A sweeping robot carries its water tank and most of its electronics on one removable shelf above the battery. Design the shelf.

Heights are from the tops of six M8 seats. These stand on two rails, 292 mm each side of the middle, at x = −330, 0 and 330 mm.
- The rails' inner faces are 544 mm apart.
- Equipment below reaches up to −120 mm. The roof's ties begin at +167 mm.
- The tank, 490 × 524 mm and 265 mm high, stands at x = −210. Full, it weighs 65 kg. Two straps hold it, with two M5 screws each.
- Nine electrical units (9 kg, 18 M5 screws) and a control board (four M3) with its cover (four M5) stand behind it. All screws go in from above.
- Cables pass down at three places in 30 mm grommets.
- Free length: x = −510 to 570.
- Threefold shocks from kerbs; damp.
- 200 a year.

A flat 5 mm shelf on the seats would put the tank's top at 270 mm, far above the ties at 167. The floor has to hang between the rails, with its top at least 98 mm down and its underside no lower than 120. I bend a trough with its floor's top at −107 mm and its underside at −112.

It is 540 mm wide outside, 2 mm clear of each rail, and 530 inside for the 524 mm tank. Flanges turned outward lie on the six seats, with 9 mm holes. The length is 1,050 mm.

The sheet is 5 mm S235. Under the tank, 650 N over a 530 mm span gives 21 MPa and 1.2 mm of sag, or 63 MPa in a threefold shock. At 3 mm it would sag over 5 mm. The 5 mm also takes the M5 threads directly, where no nut can be reached, and suits the same grommets as the floor.

It is laser-cut, bent along four lines, drilled, tapped and powder-coated.

CAD program (FreeCAD, mm):

```python
"""Tray. The brief's x = 0 is x = 50 here, and the tops of its seats are at z = 797."""

import FreeCAD as App
import Part
from FreeCAD import Vector

SIDES = (-1, 1)  # left, right
CLEAR = {3: 3.4, 4: 4.5, 5: 5.5, 6: 6.6, 8: 9, 10: 11}
WAY_D = 30
TUBE = 40
SIDE_Y = 312
UPPER_Z = 762
TRAY_X, TRAY_Z, TRAY_T, TRAY_SCREWS = (-445, 605), 690, 5, (-280, 50, 380)
BOSS = (30, 15)
TANK_X = -160
TANK = (490, 524, 265)
STRAP_Y = 110
BOARD = (160, 110, 1.6)
BOARD_AT = (488, 189)
BOARD_SCREWS = (198, 70)
TRAY_UNITS = {"Computer": (255, 165, 220, 170, 70), "Traction controller": (245, -10, 200, 130, 60), "Brush driver": (240, -180, 200, 150, 45),
              "Router": (480, 76, 150, 80, 35), "Converter 24 V": (480, -10, 180, 80, 55), "Converter 12 V": (480, -92, 150, 70, 45),
              "Safety relay": (533, -195, 110, 46, 60), "Minus bar": (445, -240, 100, 36, 36), "Fuse box": (408, -180, 72, 70, 45)}
FLOOR_UNITS = {"Main fuse": (520, -224, 100, 36, 36), "Contactor": (560, -70, 60, 50, 60), "Second contactor": (490, -148, 60, 50, 60),
               "Branch fuses": (490, 10, 70, 50, 45), "Charge relay": (560, 90, 60, 50, 50), "Pump": (120, 385, 160, 80, 72), "Water valve": (-70, 385, 70, 40, 56)}
UNITS = TRAY_UNITS | FLOOR_UNITS | {"Disconnect": (0, 0, 60, 60, 50)}


def square(x, y=None):
    return [(a * x / 2, b * (y or x) / 2) for a in SIDES for b in SIDES]


def level(points, z):
    return [Vector(*point, z) for point in points]


def both_halves(corners):
    """A symmetric outline from the corners of its half with positive x."""
    return corners + [(-c[0], *c[1:]) for c in corners[::-1] if c[0]]


def round_bends(shape, places, radius):
    """Fillets on the edges along x at each place (y, z), on both sides."""
    edges = [e for e in shape.Edges
             if any(abs(abs(e.CenterOfMass.y) - y) < 0.01 and abs(e.CenterOfMass.z - z) < 0.01 for y, z in places)]
    return shape.makeFillet(radius, edges)


def drill(shape, places, d, depth, above=1):
    """Holes in the shape, down from each place."""
    return shape.cut([Part.makeCylinder(d / 2, depth + 2 * above, place - Vector(0, 0, depth + above)) for place in places])


RAIL_Y = SIDE_Y - TUBE / 2
RAIL_IN = SIDE_Y - TUBE
TRAY_SEAT_Z = UPPER_Z + TUBE / 2 + BOSS[1]
STRAP_FEET = [(TANK_X + x, y) for x, y in square(TANK[0] + 44, 2 * STRAP_Y)]
BOARD_HOLES = square(BOARD[0] - 10, BOARD[1] - 10)
TRAY_WAYS = [(105, -190), (105, -150), FLOOR_UNITS["Second contactor"][:2]]


def unit_feet(name):
    x, y, length, _, _ = UNITS[name]
    return [(x + s * (length / 2 + 8), y) for s in SIDES]


wall = RAIL_IN - 2
top = TRAY_SEAT_Z + TRAY_T
under = both_halves([(SIDE_Y, TRAY_SEAT_Z), (wall, TRAY_SEAT_Z), (wall, TRAY_Z - TRAY_T)])
over = both_halves([(SIDE_Y, top), (wall - TRAY_T, top), (wall - TRAY_T, TRAY_Z)])
section = [Vector(TRAY_X[0], y, z) for y, z in under + over[::-1]]
tray = Part.Face(Part.makePolygon(section + section[:1])).extrude(Vector(TRAY_X[1] - TRAY_X[0], 0, 0))
tray = round_bends(tray, [(wall, TRAY_SEAT_Z), (wall - TRAY_T, TRAY_Z)], TRAY_T)
tray = round_bends(tray, [(wall - TRAY_T, top), (wall, TRAY_Z - TRAY_T)], 2 * TRAY_T)

tray = drill(tray, level([(x, s * RAIL_Y) for x in TRAY_SCREWS for s in SIDES], top), CLEAR[8], TRAY_T)
tray = drill(tray, level(STRAP_FEET + [p for name in TRAY_UNITS for p in unit_feet(name)] + [(BOARD_AT[0] + x, BOARD_AT[1] + y) for x, y in square(*BOARD_SCREWS)], TRAY_Z), 5, TRAY_T)
tray = drill(tray, level([(BOARD_AT[0] + x, BOARD_AT[1] + y) for x, y in BOARD_HOLES], TRAY_Z), 3, TRAY_T)
tray = drill(tray, level(TRAY_WAYS, TRAY_Z), WAY_D, TRAY_T)

result = tray
Part.show(result)
```
